The case holds stator and front bearing and carries a 1.5 kg motor on its gearhead. Depths count back from the mounting face.

- Gearhead: 70 mm square, four M5 bolts on an 82 mm circle, recess for a 64 h7 pilot 2 mm high. A 6.9 mm pinion passes through.
- Bearing: 22 mm outside, depth 5.5 to 12.5, free to slide. Its wave washer (21.4 × 16.6) bears at depth 4. Peak load 166 N.
- Steel stator: 64.1 mm outside, depth 24.5 to 56.5. Its windings reach forward to depth 10.9 between radii 18 and 30, but stay inside radius 25 at the screws below. At 225° they leave a gap 7 mm wide inside radius 24, back to depth 14. A thermal protector on them at 90° reaches depth 8.
- Rear shield: 64.96 mm spigot, 3 long, meeting the case at depth 71. Four M3 screws at radius 29.5, at -1, 91, 181 and 271°, end at depth 10.
- Four leads leave at -60°, depth 11.5, through an 8 mm grommet hole. One is earthed inside by an M3 screw.
- Rating label 32 × 30.

It reaches 90 °C. We need 20,000 a year.

Flange, bearing hub and stator bore must share one axis, so I make them one piece. At 20,000 a year a die pays, and A380 fills thin walls. The fits are turned afterwards.

The stator bore is 64 mm, a 0.1 mm press fit. From 20 to 90 °C aluminium outgrows steel by 9e-6 × 70 × 64 = 0.04 mm, so the stator stays tight. The rear register is 65 mm, which leaves the thinnest outside wall, 1.7 mm.

The flange is 5.5 mm thick and the front wall 3 mm behind its dish. The bolt holes are rounded by only 0.3 mm at the back, where they open to 6.5 mm, so an 8.5 mm M5 head bears on 1 mm all round. A 1 mm rounding would open them to 7.8 mm and leave it 0.3 mm. A hexagon nut there still needs a 10 mm washer, since its own face may be only 6.9 mm across. The bearing hub is 28 mm across, 3 mm of wall round the seat. The shaft hole is 8 mm, which clears the pinion by 0.5 mm all round.

Four bosses reach to depth 16, with holes cored for thread-forming screws, so there is no tapping. Each screw enters 6 mm, two diameters. A shorter boss takes the earth screw, whose head reaches depth 12.4 in the windings' gap at 225°. Outside and bore have about 0.5° of draft. A flat pad, 38 × 39 mm, takes the label.

CAD program (CadQuery, mm):

```python
"""Case."""

from math import cos, radians, sin, tan
import cadquery as cq

CASE_LONG, CASE_FRONT_D, CASE_REAR_D = 71, 69.6, 68.4
FLANGE, FLANGE_THICK, FLANGE_CORNER, FLANGE_BLEND = 70, 5.5, 6.5, 0.6
BOLT_CIRCLE, BOLT_HOLE, BOLT_MOUTH = 82, 5.5, 0.3  # 70 mm gearhead frame, four M5 bolts; the small rounding leaves their heads 1 mm to bear on
FLANGE_EDGE = 0.3  # chamfer round the turned face and its bolt holes
PAD_WIDE, PAD_LONG = 38, 39
SEAM, LEAD_IN = 0.4, 0.5  # chamfers at the seams and at the mouths of fits
SIDE_DRAFT, BORE_DRAFT, BOSS_DRAFT = 0.55, 0.55, 2
STOCK, ROOT = 0.4, 0.8  # on the machined faces of the casting; radius at the root of the bosses and the cast pilot
OUTLET_ANGLE, OUTLET_BELOW, OUTLET_HOLE = -60, 11.5, 8
PILOT_D, PILOT_HIGH = 64, 2  # 64 h7 pilot of the 70 mm gearhead
DISH_D, DISH_DEEP, FRONT_WALL = 57, 2, 3
NOSE_D, NOSE_HIGH, SHAFT_HOLE = 30, 0.5, 8
HUB_D, HUB_DEEP, SEAT_DEEP = 28, 13.5, 4
SEAT_RELIEF_D, SEAT_RELIEF_DEEP = 16, 2.5
REGISTER_D = 65
REGISTER_LONG = 4
STATOR_DEEP = 24.5
THROUGH_R = 29.5
THROUGH_ANGLES = (-1, 91, 181, 271)
SCREW_BOSS_D, SCREW_BOSS_DEEP = 6.4, 16
FORMED_HOLE, FORMED_DRAFT, FORMED_DEEP = 2.85, 0.7, 8  # cored for DIN 7500 M3: 2.85 at the mouth, 2.71 at the screw's tip
EARTH_R, EARTH_ANGLE, EARTH_DEEP, EARTH_HOLE_DEEP = 19.5, 225, 9, 5.6
BEARING_D = 22
STATOR_D = 64


def polar(radius, angle, z=0):
    return cq.Vector(radius * cos(radians(angle)), radius * sin(radians(angle)), z)


def around(part, radius, angles, z=0):
    return cq.Workplane("XY").newObject(
        [part.rotate((0, 0, 0), (0, 0, 1), a).translate(polar(radius, a, z)).val() for a in angles])


def lean(height, draft):
    return height * tan(radians(draft))


def turned(points):
    """A closed outline of (radius, z), revolved round Z; a third number rounds that corner."""
    sketch = cq.Sketch().polygon([p[:2] for p in [*points, points[0]]])
    for x, y, radius in (p for p in points if len(p) == 3):
        sketch = sketch.reset().vertices(cq.selectors.NearestToPointSelector((x, y, 0))).fillet(radius)
    return cq.Workplane("XZ").placeSketch(sketch.reset()).revolve(360, (0, 0, 0), (0, 1, 0))


def rounded_square(wide, corner, z):
    sketch = cq.Sketch().rect(wide, wide).vertices().fillet(corner).reset()
    return cq.Workplane("XY", origin=(0, 0, z)).placeSketch(sketch)


def flank(wide, high):
    """Half the section of a boss that stands on z = 0, with its draft and its rounded root."""
    foot = wide / 2 + lean(high, BOSS_DRAFT)
    return [(foot + ROOT + 0.1, -1), (foot + ROOT + 0.1, 0), (foot, 0, ROOT), (wide / 2, high)]


def screw_boss(high, d=SCREW_BOSS_D):
    return turned([(0, -1), *flank(d, high), (0, high)])


def case_radius(below):
    return (CASE_FRONT_D + (CASE_REAR_D - CASE_FRONT_D) * (below - FLANGE_THICK) / (CASE_LONG - FLANGE_THICK)) / 2


def case_inside(below):
    return STATOR_D / 2 - 0.25 - lean(CASE_LONG - below, BORE_DRAFT)


def case_casting():
    """The case as it leaves the die; the flange face is z = 0."""
    rear, floor = CASE_LONG + STOCK, DISH_DEEP + FRONT_WALL
    pilot, seat, hub = PILOT_D / 2 + STOCK, BEARING_D / 2 - STOCK, HUB_D / 2
    case = rounded_square(FLANGE, FLANGE_CORNER, STOCK).extrude(-FLANGE_THICK - STOCK, taper=SIDE_DRAFT)
    case = case.union(turned([(0, -1), (FLANGE / 2 + 1, -1), (FLANGE / 2 + 1, -FLANGE_THICK), (CASE_FRONT_D / 2, -FLANGE_THICK, FLANGE_BLEND),
                              (case_radius(rear), -rear), (0, -rear)]))
    # Pad for the rating label
    pad_reach = FLANGE / 2 + 1
    case = case.union(cq.Workplane("XY", origin=(pad_reach / 2, 0, -FLANGE_THICK))
                      .rect(pad_reach, PAD_WIDE).extrude(-PAD_LONG, taper=SIDE_DRAFT))
    # Pad and blend end flush with the sides of the flange
    case = case.intersect(rounded_square(FLANGE, FLANGE_CORNER, STOCK).extrude(-rear - 1, taper=SIDE_DRAFT))
    left, right = (cq.selectors.NearestToPointSelector((CASE_FRONT_D / 2 - 6, side * PAD_WIDE / 2, -FLANGE_THICK - PAD_LONG / 2))
                   for side in (-1, 1))
    case = case.edges(left + right).fillet(FLANGE_BLEND)
    # Pilot, dish and nose
    case = case.union(turned([(0, 0), (pilot + 1, 0), (pilot + 1, STOCK), (pilot + 0.1, STOCK, ROOT), (pilot, PILOT_HIGH + STOCK), (0, PILOT_HIGH + STOCK)]))
    case = case.cut(turned([(0, NOSE_HIGH), (NOSE_D / 2, NOSE_HIGH, 1), (NOSE_D / 2 + 0.5, -DISH_DEEP, 1), (DISH_D / 2 - 0.7, -DISH_DEEP, 1.5),
                            (DISH_D / 2, PILOT_HIGH + STOCK), (0, PILOT_HIGH + STOCK)]))
    # Room for the stator, round the hub of the front bearing
    case = case.cut(turned([(0, 1), (SHAFT_HOLE / 2, 1), (SHAFT_HOLE / 2 + 0.2, -SEAT_RELIEF_DEEP), (SEAT_RELIEF_D / 2 - 0.2, -SEAT_RELIEF_DEEP, 0.8),
                            (SEAT_RELIEF_D / 2, -SEAT_DEEP - STOCK), (seat - 0.2, -SEAT_DEEP - STOCK, 0.8), (seat + 0.1, -HUB_DEEP), (hub, -HUB_DEEP, 1),
                            (hub + 0.4, -floor, 1.2), (case_inside(floor), -floor, 1), (case_inside(rear), -rear), (0, -rear)]))
    # Bosses for the through screws and the earth screw, cored for thread-forming screws
    for radius, angles, deep, hole_deep in ((THROUGH_R, THROUGH_ANGLES, SCREW_BOSS_DEEP, FORMED_DEEP), (EARTH_R, [EARTH_ANGLE], EARTH_DEEP, EARTH_HOLE_DEEP)):
        boss = screw_boss(deep - floor).rotate((0, 0, 0), (1, 0, 0), 180)
        case = case.union(around(boss, radius, angles, -floor))
        core = turned([(0, 0), (FORMED_HOLE / 2 + 0.4, 0), (FORMED_HOLE / 2, 0.4), (FORMED_HOLE / 2 - lean(hole_deep - 0.4, FORMED_DRAFT), hole_deep), (0, hole_deep)])
        case = case.cut(around(core, radius, angles, -deep))
    # Bolt holes with rounded mouths
    mouth = BOLT_HOLE / 2 + lean(FLANGE_THICK, BOSS_DRAFT)
    pin = turned([(0, STOCK), (BOLT_HOLE / 2, STOCK), (mouth, -FLANGE_THICK, BOLT_MOUTH), (mouth + 1.2, -FLANGE_THICK),
                  (mouth + 1.2, -FLANGE_THICK - 1), (0, -FLANGE_THICK - 1)])
    return case.cut(around(pin, BOLT_CIRCLE / 2, (45, 135, 225, 315)))


pilot, register, bore, seat = PILOT_D / 2, REGISTER_D / 2, STATOR_D / 2, BEARING_D / 2
end, skin = -CASE_LONG, CASE_REAR_D / 2
case = case_casting()
# Flange face and pilot
case = case.cut(turned([(FLANGE, 0), (pilot, 0), (pilot, PILOT_HIGH - LEAD_IN), (pilot - LEAD_IN, PILOT_HIGH), (NOSE_D / 2, PILOT_HIGH),
                        (NOSE_D / 2, PILOT_HIGH + 1), (FLANGE, PILOT_HIGH + 1)]))
# Broken edges round that face and its bolt holes
rim = rounded_square(FLANGE + 2, FLANGE_CORNER + 1, -FLANGE_EDGE - 1).extrude(FLANGE_EDGE + 2)
rim = rim.cut(rounded_square(FLANGE + 2, FLANGE_CORNER + 1, -FLANGE_EDGE - 1).extrude(FLANGE_EDGE + 2, taper=45))
case = case.cut(rim)
case = (case.copyWorkplane(cq.Workplane("XY")).polarArray(BOLT_CIRCLE / 2, 45, 360, 4)
        .cskHole(BOLT_HOLE, BOLT_HOLE + 2 * FLANGE_EDGE, 90, FLANGE_THICK))
# End face, register and stator seat
case = case.cut(turned([(0, end - 1), (skin + 1, end - 1), (skin + 1, end + 1 + SEAM), (skin - SEAM, end), (register + 0.3, end), (register, end + 0.3),
                        (register, end + REGISTER_LONG), (bore, end + REGISTER_LONG + 1.5), (bore, -STATOR_DEEP), (0, -STATOR_DEEP)]))
# Seat of the front bearing
case = case.cut(turned([(0, -HUB_DEEP), (seat + LEAD_IN, -HUB_DEEP), (seat, -HUB_DEEP + LEAD_IN), (seat, -SEAT_DEEP), (0, -SEAT_DEEP)]))
# Lead outlet
outlet_plane = cq.Plane(origin=polar(THROUGH_R, OUTLET_ANGLE, -OUTLET_BELOW), xDir=polar(1, OUTLET_ANGLE + 90), normal=polar(1, OUTLET_ANGLE))
case = case.cut(cq.Workplane(outlet_plane).circle(OUTLET_HOLE / 2).extrude(OUTLET_HOLE))

result = case
```
